Design the lid of a small gearbox that also mounts it on a flat acrylic bicycle, 2.85 to 3.15 mm thick. Datum: motor axis, x rearward, y up, z from the bicycle's face toward the motor.

- **Bicycle:** reamed holes, 5 mm at (-15.8, 14.3) and 2.4 mm at (8.7, -3.7). Thumb press, no screws.
- **Crank:** a 2.44 mm steel journal turns on the 5 mm hole's axis. The parts at its ends are 4.85 mm apart and need 0.3 mm of end play. They mustn't rub on the acrylic.
- **Housing:** 24.4 mm round, its rim at z 1.2. Three 1.5 mm pegs reach the bicycle's face at (-6.45, -0.19), (-8.05, 7.29) and (6.69, -7.97). Gears run on the first two and need a thrust face at z 1.4.
- **Motor pinion:** a 9 mm flange turns on the motor axis, z 0.3 to 1.1.

The gearbox weighs 25 g; a jam gives 13 mN·m. 2,000 a year, dry running.

Plate, bearing and mounting plugs in one piece call for moulding, and acetal runs dry against steel.

The plate is 1.2 mm thick, up to the housing's rim. A 3.35 mm sleeve fills the 5 mm hole and is also the crank's bearing. Together they are 4.55 mm long, which leaves the 0.3 mm of end play, and the sleeve stands 0.2 mm out of even the thickest sheet, so the crank rubs on acetal. Its bore is reamed to 2.5 mm after moulding.

A stud 30 mm away stops the gearbox turning: 13 N·mm / 30 mm is only 0.4 N. Sleeve and stud each have three ribs 0.2 mm wide, 0.06 mm over the hole, so the ribs crush and the acrylic doesn't crack.

The peg holes are hexagons 1.4 mm across flats, which grip the round pegs on six lines. Round the two gear pegs, 0.2 mm pads form the thrust faces. A 9.6 mm window clears the pinion's flange.

The model, in build123d:

```python
"""Gear cover. z = 0 lies against the bicycle."""

from math import acos, atan2, cos, degrees, dist, radians, sin, tan
from build123d import *

TAB_LEAD_ANGLE = 15
WHEEL_D = 43
AXLE_H = WHEEL_D / 2
CRANK = (8.5, AXLE_H)
SLEEVE_L = 3.35  # the crank's bearing stands out of the thickest sheet
MOTOR = (24.3, 7.2)
MOTOR_D = 24.4
MODULE = 0.4
MESH_ROOM = 0.05  # on each centre distance: the nylon gears swell, and the pinion grows on its shaft
PINION_Z, FIRST_Z, SECOND_Z, CRANK_Z = 10, 22, 28, 42
FLANGE_WINDOW = 9.6
PLATE_T = 1.2
THRUST_D = 2.6
THRUST_H = 0.2
POST_R = 10.4
POST_ANGLE = -50
PEG_HOLE = 1.4
NOSE_R, COVER_TOP = 3.7, 80  # the cover's top edge leaves its round part at this angle
SLEEVE_SEAT, STUD_SEAT = 5, 2.4  # reamed holes in the bicycle for the cover's sleeve and stud
STUD_BOSS_D = 7  # in the rear wheel's rim; it stands on the base
STUD = (33, STUD_BOSS_D / 2)
RIB_W, RIB_TIGHT, RIB_ROOM = 0.2, 0.06, 0.2  # sleeve and stud are so much over their holes on three crush ribs, and under them between
CHAMFER = 0.3  # lead-in at the tips of sleeve and stud, on the radius
BEARING_D = 2.5
UP = (Align.CENTER, Align.CENTER, Align.MIN)


def polar(origin, length, angle):
    return origin[0] + length * cos(radians(angle)), origin[1] + length * sin(radians(angle))


def heading(a, b):
    return degrees(atan2(b[1] - a[1], b[0] - a[0]))


def offset_from(origin, point):
    return point[0] - origin[0], point[1] - origin[1]


def apex(a, from_a, b, from_b):
    """The point at these distances from a and b, left of the way from a to b."""
    span = dist(a, b)
    return polar(a, from_a, heading(a, b) + degrees(acos((from_a**2 + span**2 - from_b**2) / (2 * from_a * span))))


def centres(wheel_teeth):
    return MODULE * (wheel_teeth + PINION_Z) / 2 + MESH_ROOM


SECOND = polar(CRANK, centres(CRANK_Z), heading(CRANK, MOTOR))
FIRST = apex(MOTOR, centres(FIRST_Z), SECOND, centres(SECOND_Z))
NOSE, COVER_STUD = offset_from(MOTOR, CRANK), offset_from(MOTOR, STUD)
GEAR_PINS = [offset_from(MOTOR, FIRST), offset_from(MOTOR, SECOND)]
POST = polar((0, 0), POST_R, POST_ANGLE)
FLANK_ANGLE = heading(MOTOR, CRANK) + degrees(acos((MOTOR_D / 2 - NOSE_R) / dist(MOTOR, CRANK)))


def ribbed_plug(seat):
    """Stands below z = 0 and is pressed into a hole of this size; its three ribs give, not the acrylic."""
    crest = (seat + RIB_TIGHT) / 2
    with BuildPart() as plug:
        with BuildSketch():
            Circle((seat - RIB_ROOM) / 2)
            with PolarLocations(crest, 3, start_angle=90):
                Rectangle(seat / 2, RIB_W)
            Circle(crest, mode=Mode.INTERSECT)
        extrude(amount=-SLEEVE_L)
        with Locations((0, 0, -SLEEVE_L)):
            Cone(crest - CHAMFER, crest - CHAMFER + SLEEVE_L * tan(radians(TAB_LEAD_ANGLE)), SLEEVE_L, align=UP, mode=Mode.INTERSECT)
    return plug.part


bore = BEARING_D

with BuildPart() as cover:
    with BuildSketch():
        Circle(MOTOR_D / 2)
        flank = [polar((0, 0), MOTOR_D / 2, FLANK_ANGLE), polar(NOSE, NOSE_R, FLANK_ANGLE)]
        Polygon((0, 0), polar((0, 0), MOTOR_D / 2, COVER_TOP), NOSE, *flank[::-1], align=None)
        with Locations(NOSE):
            Circle(NOSE_R)
        Circle(FLANGE_WINDOW / 2, mode=Mode.SUBTRACT)
    extrude(amount=PLATE_T)
    for point, seat in ((NOSE, SLEEVE_SEAT), (COVER_STUD, STUD_SEAT)):  # the sleeve, which is the crank's bearing, and the stud
        with Locations(point):
            add(ribbed_plug(seat))
    with Locations([(*p, PLATE_T) for p in GEAR_PINS]):
        Cylinder(THRUST_D / 2, THRUST_H, align=UP)
    with BuildSketch():
        with Locations(GEAR_PINS + [POST]):
            RegularPolygon(PEG_HOLE / 2, 6, major_radius=False)  # the six flats are crush ribs for a peg
    extrude(amount=PLATE_T + THRUST_H, mode=Mode.SUBTRACT)
    with Locations(NOSE):
        Hole(bore / 2)

result = cover.part
```
